A robot's swivel needs a full turn and still a hard end, so a block under its turning table, from whichever side it comes, throws a tilting piece over to the far side and is stopped by it there. The piece swings on a level 30 mm pin in a pocket 52 mm wide along the pin; measured from the pin's axis, the pocket's end walls lean 23° either way at 35 mm distance, their rounded lip is 85 mm up, the floor is 55 mm down, the block's lower edge passes 222 mm up and the table 310 mm up. In a crash it must absorb 9.5 kJ without letting the block past, and may be scrapped afterwards; 600 a year, in a wet hall.

Bending a soft bar absorbs far more energy than an elastic stop of this size, so the piece is meant to yield. The walls set its width at 70 mm, and the pocket allows 50 mm of thickness. In S355, at about 335 MPa, the plastic moment is 50 × 70²/4 × 335 = 20.5 kN m. Bent through 27° over the lip, it takes 9.7 kJ.

It reaches 295 mm above the pin. Its corner then swings at 297 mm, 13 mm under the table, and when leaning it overlaps the block by about 63 mm. The tail is 40 mm long and clears the floor by 4 mm. The 30.5 mm hole does not weaken it where it bends, as the moment falls to nothing at the pin. Normalised bar is sawn to 335 mm, drilled and blackened.

The model, in CadQuery:

```python
"""Stop dog, upright. Z = 0 is the end of its tail; the pin's axis lies along Y at Z = 40."""

import cadquery as cq

STOP_PIN = (30, 100)
DOG_SECTION = (70, 50)
DOG_LENGTH = 295
DOG_TAIL = 40

result = (
    cq.Workplane("XY")
    .box(*DOG_SECTION, DOG_TAIL + DOG_LENGTH, centered=(True, True, False))
    .faces("<Y")
    .workplane(origin=(0, 0, DOG_TAIL))
    .hole(STOP_PIN[0] + 0.5)
)
```
